This is the fixed case of a robot's waist drive, 220 N m peak, 150 a year. Depths run back from the face of the flange in front.

- Front: a 5 mm flange with eight M4 screws on 90 mm, the first at 22.5°, and three 6 mm dowels on 93.5 mm at 0, 135 and 225°. It clamps the outer ring of an 80 mm bearing, 13 wide.
- 22.2 to 35.2: a steel ring gear, 76.08 mm outside. Three 3 x 20 mm pins on 76.6 mm, at 60, 180 and 300°, reach from 34.9 forward to 14.9.
- 36.8 to 43.8: planet wheels, sweeping 92.4 mm.
- 47.7: a grease shield, 96.14 mm across, seats here from behind.
- 49.6 to the rear: a 95 mm rotor.
- 86: the rear plate, with a 96.16 mm spigot and four M3 screws on 101.4 mm at 45°.

The frame's hole round the case is 107.1 mm. Every gram counts.

Everything here is concentric, so the case is turned from 7075, then pocketed, tapped and anodised. The outside is 107 mm.

The bearing seat is 79.98 mm. The front face is cut back 0.1 mm, so the ring stands proud and the flange clamps it.

The ring gear's seat is 76.00 mm, a press of 0.08. If the drive warms by 60 K, aluminium outgrows steel by about 0.05 mm there, so the press can't be trusted with the torque. The three pins take it, in reamed holes that lie mostly in the wall.

The rest removes weight. Round the wheels and the rotor the bore opens to 102 mm, which leaves a 2.5 mm wall. The last 10 mm stay 5.4 mm thick for the M3 threads. The front wall is 13.5 mm thick, so 9 mm wide pockets, 34 deep, go between its screws. At the three dowels a land is left standing in the pocket.

The model, in CadQuery:

```python
"""Waist drive housing."""

import math
import cadquery as cq

PITCH = {3: 0.5, 4: 0.7}
LEAD_IN, DRILL_POINT = 0.4, 0.3
GEAR_PRESS = 0.02
REAMED_PLAY = 0.02
OUTSIDE, BORE, LENGTH, FLANGE = 107, 96.2, 86, 5
BEARING = (50, 80, 13)
RING_D, RING_Z, RING_PIN, LIP_D = 76, (-35.2, -22.2), (3, 20), 70
WHEEL_Z = (-43.8, -36.8)
PLATE_Z = (-49.2, -45.2)
MOUNT_DOWELS = (0, 135, 225)
MOUNT_CIRCLE, MOUNT_SCREW, MOUNT_COUNT, WALL_POCKET = 90, 4, 8, (9, 34)
CASE_CIRCLE, CASE_SCREW = 101.4, 3
BACK = 4
OUTPUT_PRESS = 0.02
OUTER_RING_PROUD = 0.1
HOUSING_WALL = 2.5
MOUNT_DOWEL = (6, 12)  # between a leg drive's face and its flange, for the reaction torque
RING_PIN_OUT = 0.3
RING_GUIDE_PLAY = 0.3
SHIELD_LAND, SHIELD_STOP = 2.5, (0.25, 1)  # stop: the shoulder that it is bonded against, radial and axial


def polar(r, angle):
    return (r * math.cos(math.radians(angle)), r * math.sin(math.radians(angle)))


def turned(*profile):
    """Revolves a profile of (diameter, z) about z."""
    return cq.Workplane("XZ").polyline([(d / 2, z) for d, z in profile]).close().revolve(360, (0, 0), (0, 1))


def disc(d, z0, z1):
    return cq.Workplane("XY", origin=(0, 0, z0)).circle(d / 2).extrude(z1 - z0)


def tapped_holes(d, length, circle, count, level, way):
    """The threads of a set of screws that reach `length` into the housing, with the tap drill's run-out."""
    pitch = PITCH[d]
    thread = length + 1.5 * pitch

    def bores(diameter, depth):
        return (
            cq.Workplane("XY", origin=(0, 0, level))
            .polarArray(circle / 2, 180 / count, 360, count)
            .circle(diameter / 2)
            .extrude(way * depth)
        )

    return bores(d, thread).union(bores(d - pitch, thread + 2 * pitch))


seat, width, c, back = BEARING[1] - OUTPUT_PRESS, BEARING[2], LEAD_IN, -LENGTH
room, face, guide = WHEEL_Z[1] + 0.5, -OUTER_RING_PROUD, RING_D + RING_GUIDE_PLAY
# The bore of the grease shield's shoulder, which the planet wheels pass, and its level
stop, shield = BORE - 2 * SHIELD_STOP[0], PLATE_Z[0] + SHIELD_LAND - SHIELD_STOP[1]

housing = turned(
    (seat + 2 * c, face), (OUTSIDE - 2 * c, face), (OUTSIDE, face - c), (OUTSIDE, back + c), (OUTSIDE - 2 * c, back),
    (BORE, back), (BORE, shield), (stop, shield), (stop, room), (LIP_D, room), (LIP_D, RING_Z[0]),
    (RING_D, RING_Z[0]), (RING_D, RING_Z[1]), (guide, RING_Z[1] + 1), (guide, -width), (seat, -width),
    (seat, face - c),
)

# The bore is opened out round the rotor and round the planet wheels
relief = OUTSIDE - 2 * HOUSING_WALL
housing = housing.cut(disc(relief, back + 10, PLATE_Z[0]))
housing = housing.cut(disc(relief, PLATE_Z[0] + SHIELD_LAND, WHEEL_Z[1]))

# Pockets in the middle of the housing's wall round the output bearing
half, r = 95 / MOUNT_COUNT, (BEARING[1] + OUTSIDE) / 4
end = WALL_POCKET[0] / 2
(x, y), (along_x, along_y) = polar(r, half), polar(end, half + 90)
pocket = (
    cq.Workplane("XY")
    .moveTo(*polar(r + end, -half))
    .threePointArc((r + end, 0), polar(r + end, half))
    .threePointArc((x + along_x, y + along_y), polar(r - end, half))
    .threePointArc((r - end, 0), polar(r - end, -half))
    .threePointArc((x + along_x, -y - along_y), polar(r + end, -half))
    .close()
    .extrude(-WALL_POCKET[1])
)
# only the pocket's ends, with the dowel's land between them
pocket_ends = cq.Workplane("XY").pushPoints([(x, y), (x, -y)]).circle(end).extrude(-WALL_POCKET[1])
for angle in range(0, 360, 360 // MOUNT_COUNT):
    tool = pocket_ends if angle in MOUNT_DOWELS else pocket
    housing = housing.cut(tool.rotate((0, 0, 0), (0, 0, 1), angle))

# Three pins lie between the ring gear and the housing, and take the drive's reaction torque
pin = RING_PIN[0] + REAMED_PLAY
pin_hole = turned((0, -DRILL_POINT * pin), (pin, 0), (pin, LENGTH), (0, LENGTH)).translate(
    (RING_D / 2 + RING_PIN_OUT, 0, RING_Z[0] + 0.3)
)
for angle in (60, 180, 300):
    housing = housing.cut(pin_hole.rotate((0, 0, 0), (0, 0, 1), angle))

housing = housing.cut(tapped_holes(MOUNT_SCREW, 4 * MOUNT_SCREW - 4 - FLANGE, MOUNT_CIRCLE, MOUNT_COUNT, 0, -1))
housing = housing.cut(tapped_holes(CASE_SCREW, 10 - BACK, CASE_CIRCLE, 4, back, 1))

# Blind reamed holes for the mount dowels, with the drill's run-out
dowel_d, dowel_depth = MOUNT_DOWEL[0] - GEAR_PRESS, MOUNT_DOWEL[1] - FLANGE + 0.2
drill = round(dowel_d - 0.2, 1)
dowel_places = [polar(r, a) for a in MOUNT_DOWELS]
housing = housing.cut(cq.Workplane("XY").pushPoints(dowel_places).circle(dowel_d / 2).extrude(-dowel_depth))
housing = housing.cut(cq.Workplane("XY").pushPoints(dowel_places).circle(drill / 2).extrude(-dowel_depth - 1))

result = housing
```
